Design the swinging dog that ends a robot's rotation just past half a turn, each way. It hangs on the turning part; a fixed horn on the foot pushes it aside.

Datum: the pivot's axis, level and radial.
- Pivot: a 20 mm shoulder, 15.5 mm clear under its head.
- Horn: 32 mm wide, top 56 mm below the pivot. The block's foot lies 108 mm below the pivot and must stay clear.
- The turning part has a sloping roof on each side. Each is 24 mm from the pivot and lies parallel to the dog's flank after 48° of swing.
- The stop should come when the pivot has passed the horn's middle by 3 to 8 mm.

An overrun brings 2.6 kJ. The dog may be ruined by it, but may not let the horn pass. It must fall back by its own weight. Dusty hall, 1,500 a year.

A flat plate does it all: 15 mm S355, laser-cut, milled on one face if it is over 15.0 mm, tumbled and painted. S355 bends a long way before it breaks, which suits a part that may be spent in one overrun. I estimate 3.5 kJ before the horn could pass; that needs a test.

At 15 mm the plate leaves 0.5 mm of play under the pivot's head, and the hole is 20.5 mm, so the dog swings freely. But rolled plate of this size may be up to 1 mm too thick, and paint adds about 0.2 mm: such a dog would be clamped and could not fall back. So the bare plate may be 15.0 mm at most: each dog is gauged after cutting, and a thicker one is milled on one face to between 14.8 and 15.0 mm. Painted, it keeps at least 0.3 mm of play. The shank is 48 mm wide, so its flank lies flat on the roof at 24 mm. Below it a foot widens to 92 mm. At 48° of swing the foot's upper corner catches the horn's side, with the pivot about 5 mm past the middle. The foot reaches 96 mm down. Its rounded lower corners swing at 105 mm radius and clear the block's foot by 3 mm. The foot's weight brings the dog back.

CAD program (CadQuery, mm):

```python
"""Stop dog, drawn lying flat: Z is the pivot's axis, and Y points up in use."""

import cadquery as cq


def symmetric(half):
    return half + [(-u, *rest) for u, *rest in reversed(half) if u]


DOG_THICK = 15  # at most, before painting; thicker plate is milled on one face, or the pivot's head would clamp it
DOG_HALF = 24
DOG = symmetric([(46, -96, 5), (46, -68, 3), (DOG_HALF, -64, 10), (DOG_HALF, DOG_HALF - 2, DOG_HALF - 1)])
PIVOT_D = 20

plate = cq.Workplane("XY").polyline([(u, v) for u, v, _ in DOG]).close().extrude(DOG_THICK)
for u, v, r in DOG:
    plate = plate.edges(cq.selectors.NearestToPointSelector((u, v, DOG_THICK / 2))).fillet(r)

result = plate.faces(">Z").workplane(origin=(0, 0, 0)).hole(PIVOT_D + 0.5)
```
